Eight posts per aircraft, 80,000 a year, hold a quadcopter's top plate 35 mm above its deck. M3 screws enter from both ends, by 4 mm at the top and by 4.5 to 7 mm at the bottom. Together the posts carry 120 N at full thrust. Some also hold side covers, which grip the post between 6 and 27 mm above the deck, or an antenna mount, which also grips its foot and reaches up to 29 mm. Neither may slide up or down. A camera plate's face lies 3.7 mm from the axis of each front post, and a cable tie 3.4 mm from the axes of two middle ones.

At this number the post should come off a bar lathe in one piece. It is turned from 6 mm bar in 6061-T6 and anodised. The 3 mm radius clears the camera plate by 0.7 mm and the cable tie by 0.4 mm.

The load is small: 120 N on even one post is under 10 MPa at the thinnest wall. The screws and the clipped-on parts set the shape. Both ends are tapped 8 mm deep, so the longest screw still has 1 mm to spare, and drilled to 11 mm for the tap's lead.

Between 6 and 29 mm the post is waisted to 5 mm. The lower shoulder stops a cover's clip from sliding down, the upper one stops the antenna mount from riding up, and their 45 degree slope guides both into the waist. The upper shoulder can't sit lower, because the mount reaches up to 29 mm. But the covers' clips end 2 mm below it, where only their grip keeps a cover from creeping up. So the covers' designer is asked to lengthen the clips by 2 mm at the top, to 29 mm above the deck; the upper shoulder then stops them too. Both ends are knurled for grip and have the same form, so the post can't be fitted upside down.

The part in OpenSCAD (millimetres):

```openscad
// Post.

$fn = 96;

M3 = 3;
M3_DRILL = 2.5;
POST_H = 35;
POST_D = 6;
POST_WAIST = 5;
POST_END = 6;
POST_THREAD = 8;
POST_DRILLED = 11;
POST_CHAMFER = 0.3;
POST_SHOULDER = (POST_D - POST_WAIST) / 2;  // at 45 degrees, which leads the clips and sleeves on

function drill_point(d) = d / 2 / tan(59);

r = POST_D / 2;
waist = POST_WAIST / 2;
c = POST_CHAMFER;

// The half section (radius, height) of one end
end = [
    [0, POST_DRILLED + drill_point(M3_DRILL)],
    [M3_DRILL / 2, POST_DRILLED],
    [M3_DRILL / 2, POST_THREAD],
    [M3 / 2, POST_THREAD],
    [M3 / 2, 0],
    [r - c, 0],
    [r, c],
    [r, POST_END - POST_SHOULDER],
    [waist, POST_END]
];

module post() {  // both ends are knurled; the knurl is not drawn
    rotate_extrude()
        polygon(concat(end, [for (i = [len(end) - 1 : -1 : 0]) [end[i][0], POST_H - end[i][1]]]));
}

post();
```
